- For pulling a 4U rack chiller out of its cabinet; one stands upright near each side of the front panel.
- Two M5 screws come through the panel from behind, 100 mm apart, one above the other. They stand 5.8 mm out of its face.
- A hand in a work glove has to close round it.
- Pull: 150 N straight forward on each.
- The cabinet's door leaves 38 mm in front of the panel's face.
- Sideways there are 20 mm of plain panel, between the air grille and the panel's edge.
- It is handled often, wiped clean and always in sight.
- 4,000 a year, two to a unit.

A bow bent from one 8 mm rod needs no joints and no mould. Stainless steel 304 is polished, so there is no coating for hands to wear off.

- **Reach:** 33 mm, 5 mm short of the door. That leaves 92 mm between the legs and 25 mm behind the bar, which is tight for a work glove and needs a trial.
- **Rod:** even if the legs gave the bar no stiffness, 150 N in the middle makes 150 x 100 / 4 = 3,750 N mm. Over 50 mm³ that is 75 MPa, well below the yield of 304.
- **Bends:** 12 mm radius on the centreline, one and a half diameters, which 304 rod takes without cracking. They leave 17 mm of straight leg.
- **Ends:** tapped M5, 8.5 mm deep, in holes drilled 10.5 mm. The screws enter 5.8 mm and cannot bottom, and the drilling stays in the straight part. Fixed from behind, the handle shows no screw.

CAD program (CadQuery, mm):

```python
"""Handle."""

import cadquery as cq

HANDLE_SPAN = 100
HANDLE_OUT = 33
HANDLE_D = 8
HANDLE_R = 12
M5_DRILL = 4.2
HANDLE_TAP = 8.5
HANDLE_DRILL = 10.5

y, z = HANDLE_SPAN / 2, HANDLE_OUT - HANDLE_D / 2

path = (
    cq.Workplane("YZ")
    .moveTo(-y, 0)
    .lineTo(-y, z - HANDLE_R)
    .tangentArcPoint((-y + HANDLE_R, z), relative=False)
    .lineTo(y - HANDLE_R, z)
    .tangentArcPoint((y, z - HANDLE_R), relative=False)
    .lineTo(y, 0)
)
handle = cq.Workplane("XY", origin=(0, -y, 0)).circle(HANDLE_D / 2).sweep(path)

feet = cq.Workplane("XY").pushPoints([(0, -y), (0, y)])
handle = handle.cut(feet.circle(5 / 2).extrude(HANDLE_TAP))
handle = handle.cut(feet.circle(M5_DRILL / 2).extrude(HANDLE_DRILL))

result = handle
```
